Please draw the rod that lifts the tail of a small wooden figure. It lies in one plane. Datum: the axis of the crank pin that drives it, x toward the tail, z up, with the crank near its lowest point.

A split wooden block turns on that pin and grips the rod. Its groove is 1 mm wide and runs down the line x = 0 from z = 9 to z = 3.5, then turns square toward +x with a 1.2 mm radius. Higher up, the rod leans against the end of a guide slot at x = 3.65, z = 69.8, sprung against it by 4° to hold the figure lengthwise. The slot is 4.2 mm long in x and 1.2 mm wide, and the rod is threaded through it from below.

At the top it turns on a 1 mm pin across the plane, at x = 7.3, z = 98.5, which tilts by up to 20°. The stroke is 18 mm. A held tail loads the rod with 2.4 N lengthwise; in use the tail pushes sideways with up to 0.7 N, as much as 45 mm above the guide. 400 a year.

The sideways push settles the material. In 0.8 mm wire, 0.7 N at 45 mm gives 0.7 × 45 / 0.050 = 630 MPa. Soft stainless would stay bent; hard 301 spring wire comes back. As a strut of 71 mm, with the crank at its lowest, it buckles at 7.4 N, three times the 2.4 N.

The foot is a 3 mm hook that lies in the turned groove, so the rod can neither pull out nor twist in the block. Above the block two gentle bows, of about 510 and 330 mm radius, pass through the guide point and on to the pin without a kink that would catch in the slot. The bows alone would not spring the rod against the slot's end: with the crank at its highest, the slot is 45 mm above the block, where the lower bow has gone only 45² / (2 × 510) = 2.0 mm toward the tail, and the rod would stand 1.7 mm clear of the end. So it is bent 4° further toward the tail where it leaves the block, with the same 1.2 mm radius as the foot; that adds 45 × tan 4° = 3.1 mm, enough to reach the end there too. The program draws the rod free, with its eye about 6 mm beyond the pin; the slot's end springs it back.

The top is curled through 280° into an eye of 1.3 mm bore. On a 1 mm pin it can tilt 31°. The opening left is about 0.4 mm, too narrow for the pin to escape. The eye is 2.9 mm across and lies in the rod's plane, so it passes through the slot.

CAD program (CadQuery, mm):

```python
"""Tail wire, drawn flat in the XY plane from the crank pin's axis: x is toward the tail, and y is the brief's z."""

from math import atan, atan2, copysign, cos, degrees, radians, sin
import cadquery as cq

HEIGHT = 68
BRIDGE_X = -8
BRIDGE_HEIGHT = 37
GUIDE_PITCH = 17
GUIDE_LENGTH = 4.2
GUIDE_LAND = 0.5
GUIDE_Z = HEIGHT + BRIDGE_HEIGHT - GUIDE_LAND / 2
CRANK_Y = -10
CRANK_Z = 43
THROWS, THROW_PITCH, THROW_PHASE = (9, 6, 9), 15, 80  # the head leads
CRANK_ANGLE = 50  # the front throw, from the top toward the front
THROW_X = [BRIDGE_X + k * THROW_PITCH for k in (-1, 0, 1)]
BLOCK_ABOVE = 9
FOOT_Y = 3.5
FOOT_HOOK = 3
FOOT_BEND = 1.2
CHEST_LENGTH = 13.5
BELLY_LENGTH = 14
STOCK_LENGTH = 15
WIRE_D, EYE_RADIUS, EYE_CURL = 0.8, 1.05, 280  # an eye can tilt 31 degrees on its pin, and the figure's sway asks for 20
WIRE_LEANS = (-1, -1, 1)  # the end of its guide slot that each lies on
WIRE_PRELOAD = (4, 0, 4)  # degrees by which each is sprung against that end: a bend just above the block, drawn as the wire is when free
EYES = [(-7, 9.1, 1), (10, 7.2, 1.3), (12, 5.6, 0)]  # under the pins' heads, on head, belly and tail
NECK_AT, HEAD_YAW, HEAD_PITCH, HEAD_ROLL = (-36, 5.5, 151.8), -13.3, 34.3, -16.3
BENDS = (2, 8, 11, 11)
X_AXIS, Y_AXIS, Z_AXIS = cq.Vector(1, 0, 0), cq.Vector(0, 1, 0), cq.Vector(0, 0, 1)
ORIGIN = cq.Vector(0, 0, 0)


def spot(place, *point):
    """Where a point of a placed piece lies."""
    return cq.Vector(*(place * cq.Location(cq.Vector(*point))).toTuple()[0])


def way(place, *direction):
    """Where a direction of a placed piece points."""
    return spot(place, *direction) - spot(place, 0, 0, 0)


def eye_spot(block, segment, eye):
    """Where the pin through an eye crosses the plane of its wire."""
    start, along = spot(segment, *eye), way(segment, 0, 1, 0)
    normal = way(block, 0, 1, 0)
    return start + along * ((spot(block, 0, 0, 0) - start).dot(normal) / along.dot(normal))


SEGMENTS = [
    cq.Location(cq.Vector(*NECK_AT), Z_AXIS, HEAD_YAW)
    * cq.Location(ORIGIN, Y_AXIS, HEAD_PITCH)
    * cq.Location(ORIGIN, X_AXIS, HEAD_ROLL)
]
for reach, bend in zip((0, CHEST_LENGTH, BELLY_LENGTH, STOCK_LENGTH), BENDS):
    SEGMENTS.append(SEGMENTS[-1] * cq.Location(cq.Vector(reach, 0, 0), Y_AXIS, -bend))
CARRIED = SEGMENTS[::2]
THROW_AT = [
    spot(cq.Location(ORIGIN, X_AXIS, CRANK_ANGLE + k * THROW_PHASE), THROW_X[k], 0, throw)
    for k, throw in enumerate(THROWS)
]
CRANK_PINS = [throw + cq.Vector(0, CRANK_Y, CRANK_Z) for throw in THROW_AT]
BLOCKS = [cq.Location(pin, X_AXIS, degrees(atan2(pin.y, GUIDE_Z - pin.z))) for pin in CRANK_PINS]  # each aims its wire at the guide slot
EYE_AT = [eye_spot(block, segment, eye) for block, segment, eye in zip(BLOCKS, CARRIED, EYES)]
GUIDES = [(k * GUIDE_PITCH, 0) for k in (-1, 0, 1)]
GUIDED = [
    cq.Vector(BRIDGE_X + x + lean * (GUIDE_LENGTH - WIRE_D - 0.1) / 2, y, GUIDE_Z)
    for (x, y), lean in zip(GUIDES, WIRE_LEANS)
]


def bow(start, end, curl):
    """The arc from a place, along its Z, that ends in a curl toward the head round a point: radius and angle, both negative toward the head."""
    x, _, rise = cq.Plane(start).toLocalCoords(end).toTuple()
    radius = (x**2 + rise**2 - curl**2) / (2 * (x + curl))
    return radius, degrees(atan(rise / (radius - x)))


def bows(k):
    """A wire's two bows: from its block to the guide, and from there to its eye."""
    lower = bow(BLOCKS[k] * cq.Location(cq.Vector(0, 0, BLOCK_ABOVE)), GUIDED[k], 0)
    at_guide = cq.Location(GUIDED[k] - CRANK_PINS[k]) * BLOCKS[k] * cq.Location(ORIGIN, Y_AXIS, lower[1])
    return lower, bow(at_guide, EYE_AT[k], EYE_RADIUS)


def wire_line(k):
    """Hook, foot, preload bend, bows and eye, all in one plane."""
    path = (
        cq.Workplane("XY")
        .moveTo(FOOT_HOOK, FOOT_Y)
        .lineTo(FOOT_BEND, FOOT_Y)
        .tangentArcPoint((0, FOOT_Y + FOOT_BEND), relative=False)
        .lineTo(0, BLOCK_ABOVE)
    )
    x, y, heading = 0, BLOCK_ABOVE, radians(90)
    for radius, angle in ((FOOT_BEND, WIRE_LEANS[k] * WIRE_PRELOAD[k]), *bows(k), (EYE_RADIUS, -EYE_CURL)):
        if angle == 0:
            continue
        r = copysign(radius, -angle)  # positive to the left
        turned = heading - radians(angle)
        x += r * (sin(turned) - sin(heading))
        y += r * (cos(heading) - cos(turned))
        path = path.tangentArcPoint((x, y), relative=False)
        heading = turned
    return path.wire()


k = 2

result = (
    cq.Workplane("ZY", origin=(FOOT_HOOK, FOOT_Y, 0))
    .circle(WIRE_D / 2)
    .sweep(wire_line(k), transition="transformed")
)
```
